- Caps the rear of a contact housing in a mains connector and ties it to the cable, before a soft PVC skin is moulded over everything.
- Sizes from the connector's face and centre, x right, z up.
- The housing, 25 x 17.6, ends at 24. A cover between the crimps is pressed into a pocket in its rear and ends flush with it; the 0.3 lead-in round that pocket is left for the melt to fill. Crimps run on to 27.4 at (-2.2, 4), (-8.7, -4) and (8.7, -4).
- Behind them come 4 mm cores, insulated from 29.4, which bend inward at 34.7 and reach a PVC jacket, 11 across, that begins at 43.3.
- Room, with a skin left outside: 30 x 21.5 as far as 29, 28 x 20.5 at 32, 22.5 x 18 at 38.5, 19 x 17 at 42.5, then 16 round as far as 50.
- The cable may be pulled with 133 N, shared with the skin.
- Bare parts at 250 V need solid cover. 50,000 a year.

The cores fan out from a narrow jacket to a wide housing, and a solid block round them would be thick and slow to cool. I make a spine instead: a wall along each core, joined by fins.

Hard PVC, 65 Shore D and V-0, fuses to the jacket and to the later skin. It is insert moulded round the wired housing. Each wall is 6.6 wide in plan, which leaves 1.3 on either side of a 4 mm core, and it is 0.6 wider on the side of the crimp's floor.

Three fins, 2.4 thick, stand at 24.5, 30.5 and 37. They shrink from 27.4 x 20 to 20.5 x 16.5 as the room narrows, and they key the skin against the cable's pull. The first one wraps the housing's rear edge.

A sleeve of 14.8 diameter runs along the jacket to 48 and tapers out at 49. It fuses about 5.7 mm of it, 197 mm²; even alone it would see only 0.7 MPa at 133 N. Walls and fins are drafted from the parting at mid-height.

CAD program (FreeCAD, mm):

```python
"""Connector inner moulding. A finned spine of hard PVC that caps the housing's rear, round crimps, cores and jacket."""

import FreeCAD as App
import Part
from FreeCAD import Vector
from math import cos, degrees, radians, sin, sqrt, tan

DRAFT, FINE_DRAFT, PLAY = 1, 0.6, 0.1
CORD_D = 11
CORE_D = 4
STRANDS_D = 2.44
LAY_R, FAN_BEND = 2.35, 5  # circle of the cores in the jacket, and their bends where they fan out
CRIMP_LONG = 6
PIN_PITCH = 13
EARTH_OFFSET = 8
LEAD_IN = 0.3
SOCKET_LONG = 66
CONTACT_T = 0.8
CONTACT_BEND_R = 2 * CONTACT_T
BACK_X = 2.2  # from a pin's middle to the centre of its channel's back
CRIMP_W = 2 * (CONTACT_BEND_R + CONTACT_T)
ROLL_X, VALLEY = -0.65, 0.4  # the rolls' centres, and the dip between the rolls
HOUSING_AT = 2
COVER_AT = 21.5
HOUSING_END = 24
HOUSING_W, HOUSING_H, HOUSING_R = 25, 17.6, 3.5
CHANNEL_PLAY = 0.2  # a side: the legs open by 0.1 at most, and never meet the wall
CAVITY_W, CAVITY_H, LEDGE = 6.7, 2 * (CONTACT_BEND_R + CONTACT_T + CHANNEL_PLAY), 0.8  # the cover seats on a ledge round the cavities
ANVIL_R = CAVITY_H / 2  # a crimp's floor lies on the round of its seat
JAW = 1
CRIMP_AT = COVER_AT - PLAY
SOCKET_FAN = (29.4, 34.7, 41.3, 43.3)  # insulation begins, first bend, second bend, jacket begins
SOCKET_LAY = 102  # angle of the earth core in the jacket
SPINE = [(7.4, 37), (7.4, 48), (CORD_D / 2, 49)]  # radius, y
SHEATH, KNEE, WALL_LAP = 3.3, 1.2, 1.8  # walls of the inner moulding: from a core's centre, past its bend, and past the parting
CRIMP_PAD = 0.6  # those walls are thicker over each crimp's floor, up to the second fin
SPINE_FINS, FIN_T = [(27.4, 20, HOUSING_END + 0.5), (27.4, 19, 30.5), (20.5, 16.5, 37)], 2.4  # width, height, y
PINS = [(0, EARTH_OFFSET / 2), (PIN_PITCH / 2, -EARTH_OFFSET / 2), (-PIN_PITCH / 2, -EARTH_OFFSET / 2)]  # earth, L, N
CONTACTS = [
    App.Placement(Vector(x, 0, z), App.Rotation(Vector(0, 1, 0), 180 if x > 0 else 0))
    * App.Placement(Vector(-BACK_X, 0, 0), App.Rotation())
    for x, z in PINS
]  # backs outward


def across(y):
    """The plane across an end at y, seen from its face."""
    return App.Placement(Vector(0, y, 0), App.Rotation(Vector(1, 0, 0), 90))


def oblong(w, h, y=0):
    """The corners of a rectangle centred at y."""
    return [Vector(i * w / 2, y + j * h / 2, 0) for i, j in ((-1, -1), (1, -1), (1, 1), (-1, 1))]


def corners(points):
    """Each corner of a counterclockwise outline, with the inward normals of the sides before and after it."""
    for k, p in enumerate(points):
        before, after = p - points[k - 1], points[(k + 1) % len(points)] - p
        yield p, Vector(-before.y, before.x, 0).normalize(), Vector(-after.y, after.x, 0).normalize()


def inset(points, by):
    """A counterclockwise outline moved inward, all its corners sharp."""
    return [p + (m + n) * (by / (1 + m.dot(n))) for p, m, n in corners(points)]


def drafted(points, height, angle, r=0):
    """A solid that narrows upward from a counterclockwise outline.

    Its outer corners have the radius r at the foot, and its inner corners round out from a point.
    """
    lean, up = height * tan(radians(angle)), Vector(0, 0, height)
    faces, low, high = [], [], []
    feet, tops = [], []  # where the sides before and after each corner meet it
    for (p, m, n), tip in zip(corners(points), inset(points, lean)):
        outer = m.cross(n).z > 0
        if outer and not r:
            feet.append((p, p))
            tops.append((tip + up, tip + up))
            continue
        foot_r = r if outer else 0
        top_r = foot_r - lean
        centre = p + (m + n) * (foot_r / (1 + m.dot(n)))
        middle = (m + n).normalize()
        foot = (centre - m * foot_r, centre - n * foot_r)
        top = (centre - m * top_r + up, centre - n * top_r + up)
        if foot_r:
            low.append(Part.Arc(foot[0], centre - middle * foot_r, foot[1]).toShape())
        high.append(Part.Arc(top[0], centre - middle * top_r + up, top[1]).toShape())
        faces.append(Part.makeLine(foot[0], top[0]).revolve(centre, m.cross(n), degrees(m.getAngle(n))))
        feet.append(foot)
        tops.append(top)
    for k in range(len(points)):
        a, b, c, d = feet[k - 1][1], feet[k][0], tops[k][0], tops[k - 1][1]
        faces.append(Part.Face(Part.makePolygon([a, b, c, d, a])))
        low.append(Part.makeLine(a, b))
        high.append(Part.makeLine(d, c))
    for edges in (low, high):
        faces.append(Part.Face(Part.Wire(Part.sortEdges(edges)[0])))
    return Part.Solid(Part.Shell(faces))


def fan(crimp, angle, steps, end):
    """A core's way from behind its crimp, into the jacket and out of the boot."""
    (x, _, z), (start, first, second, _) = crimp.Base, steps
    u, w = LAY_R * cos(radians(angle)), LAY_R * sin(radians(angle))
    points = [Vector(x, start, z), Vector(x, first, z), Vector(u, second, w), Vector(u, end, w)]
    edges, at = [], points[0]
    for before, p, after in zip(points, points[1:], points[2:]):
        back, on = (before - p).normalize(), (after - p).normalize()
        half = back.getAngle(on) / 2
        run = FAN_BEND / tan(half)
        middle = p + (back + on).normalize() * (FAN_BEND / sin(half) - FAN_BEND)
        edges.append(Part.makeLine(at, p + back * run))
        edges.append(Part.Arc(p + back * run, middle, p + on * run).toShape())
        at = p + on * run
    edges.append(Part.makeLine(at, points[-1]))
    core = Part.Wire(Part.makeCircle(CORE_D / 2, points[0], Vector(0, 1, 0)))
    return Part.Wire(edges).makePipeShell([core], True, False)


def rolled():
    """A B crimp, with the dished floor that the anvil gives it."""
    roll, side = CRIMP_W / 4, CRIMP_W / 2
    floor_x = -sqrt(ANVIL_R**2 - side**2)
    dip_x = ROLL_X + roll - VALLEY
    dip_z = roll - sqrt(roll**2 - (roll - VALLEY) ** 2)

    def at(x, z):
        return Vector(x, CRIMP_AT, z)

    edges = [
        Part.makeLine(at(floor_x, -side), at(ROLL_X, -side)),
        Part.Arc(at(ROLL_X, -side), at(ROLL_X + roll, -roll), at(dip_x, -dip_z)).toShape(),
        Part.makeLine(at(dip_x, -dip_z), at(dip_x, dip_z)),
        Part.Arc(at(dip_x, dip_z), at(ROLL_X + roll, roll), at(ROLL_X, side)).toShape(),
        Part.makeLine(at(ROLL_X, side), at(floor_x, side)),
        Part.Arc(at(floor_x, side), at(-ANVIL_R, 0), at(floor_x, -side)).toShape(),
    ]
    return Part.Face(Part.Wire(edges)).extrude(Vector(0, CRIMP_LONG, 0))


def rolled_bare(insulated):
    """A stripped end, rounding out behind its B crimp."""
    end = CRIMP_AT + CRIMP_LONG
    low, high = CONTACT_T - ANVIL_R, ROLL_X + CRIMP_W / 4 - CONTACT_T
    middle = (low + high) / 2
    pressed = Part.Wire(
        Part.Ellipse(Vector(middle, CRIMP_W / 2 - CONTACT_T, 0), Vector(low, 0, 0), Vector(middle, 0, 0)).toShape()
    )
    pressed.Placement = across(end)
    strands = Part.Wire(Part.makeCircle(STRANDS_D / 2))
    strands.Placement = across(insulated)
    return Part.makeLoft([pressed, strands], True)


def pocket(y, fat=0):
    """The room of the cover, an inverted T between the three crimps, and of the crimps' floors beside it."""
    bar, high = PIN_PITCH / 2 + BACK_X + JAW + fat, CAVITY_H + 2 * LEDGE
    left, right = BACK_X + JAW + fat, CAVITY_W / 2 + LEDGE + fat
    top = (EARTH_OFFSET + high) / 2 + fat
    shelf = (high - EARTH_OFFSET) / 2 + fat
    r = ANVIL_R + fat
    half = sqrt(r**2 - (JAW + fat) ** 2)

    def at(x, z):
        return Vector(x, y, z)

    floors = []
    for x, _, z in (place.Base for place in CONTACTS):
        side = 1 if x > 0 else -1
        flat = x + side * (JAW + fat)
        floors.append((at(flat, z - side * half), at(x + side * r, z), at(flat, z + side * half)))
    earth, live, neutral = floors
    edges = [
        *Part.makePolygon([neutral[2], at(-bar, -top), at(bar, -top), live[0]]).Edges,
        Part.Arc(*live).toShape(),
        *Part.makePolygon([live[2], at(bar, shelf), at(right, shelf), at(right, top), at(-left, top), earth[0]]).Edges,
        Part.Arc(*earth).toShape(),
        *Part.makePolygon([earth[2], at(-left, shelf), at(-bar, shelf), neutral[0]]).Edges,
        Part.Arc(*neutral).toShape(),
    ]
    return Part.Wire(edges)


def mouth():
    """The lead-in round that pocket."""
    lead_in = Part.makeLoft([pocket(HOUSING_END - LEAD_IN), pocket(HOUSING_END, LEAD_IN)], True)
    return lead_in.cut(Part.Face(pocket(HOUSING_END)).extrude(Vector(0, COVER_AT - HOUSING_END, 0)))


def housing_outside():
    outside = drafted(oblong(HOUSING_W, HOUSING_H), HOUSING_END - HOUSING_AT, FINE_DRAFT, HOUSING_R)
    outside.Placement = across(HOUSING_END)
    return outside


def spine():
    """A wall along each core, fins across them and a sleeve on the jacket."""
    _, first, second, _ = SOCKET_FAN
    outline = [(0, SPINE[0][1]), *SPINE, (0, SPINE[-1][1]), (0, SPINE[0][1])]
    sleeve = Part.Face(Part.makePolygon([Vector(r, y, 0) for r, y in outline]))
    form = sleeve.revolve(Vector(0, 0, 0), Vector(0, 1, 0), 360)
    for x, _, z in (place.Base for place in CONTACTS):
        side = 1 if x > 0 else -1
        inner, outer, pad = x - side * SHEATH, x + side * SHEATH, x + side * (SHEATH + CRIMP_PAD)
        lap = side * (SHEATH + WALL_LAP)
        points = [
            Vector(inner, HOUSING_END, 0),
            Vector(pad, HOUSING_END, 0),
            Vector(pad, SPINE_FINS[1][2], 0),
            Vector(outer, SPINE_FINS[1][2], 0),
            Vector(outer, first + KNEE, 0),
            Vector(lap, second + KNEE, 0),
            Vector(-lap, second + KNEE, 0),
            Vector(inner, first - KNEE, 0),
        ][::side]
        up, down = (abs(z) + SHEATH, WALL_LAP) if z > 0 else (WALL_LAP, abs(z) + SHEATH)
        form = form.fuse(drafted(points, up, DRAFT))
        # the lower half keeps its inner corners sharp
        tip = [p - Vector(0, 0, down) for p in inset(points, down * tan(radians(DRAFT)))]
        plans = [Part.makePolygon([*plan, plan[0]]) for plan in (points, tip)]
        form = form.fuse(Part.makeLoft(plans, True))
    for w, h, y in SPINE_FINS:
        fin = drafted(oblong(w, FIN_T, y), h / 2, 2 * DRAFT)
        form = form.fuse(fin.fuse(fin.mirror(Vector(0, 0, 0), Vector(0, 0, 1))))
    return form


crimp, bare = rolled(), rolled_bare(SOCKET_FAN[0])

result = spine().cut(housing_outside().cut(mouth()))
for place in CONTACTS:
    for room in (crimp, bare):
        room.Placement = place
        result = result.cut(room)
for k, place in enumerate(CONTACTS):
    result = result.cut(fan(place, SOCKET_LAY - 120 * k, SOCKET_FAN, SOCKET_LONG + 1))

# The room that the jacket takes
jacket = Part.makeCylinder(
    CORD_D / 2, SOCKET_LONG + 2 * CORD_D - SOCKET_FAN[-1], Vector(0, SOCKET_FAN[-1], 0), Vector(0, 1, 0)
)
result = result.cut(jacket).removeSplitter()
Part.show(result)
```
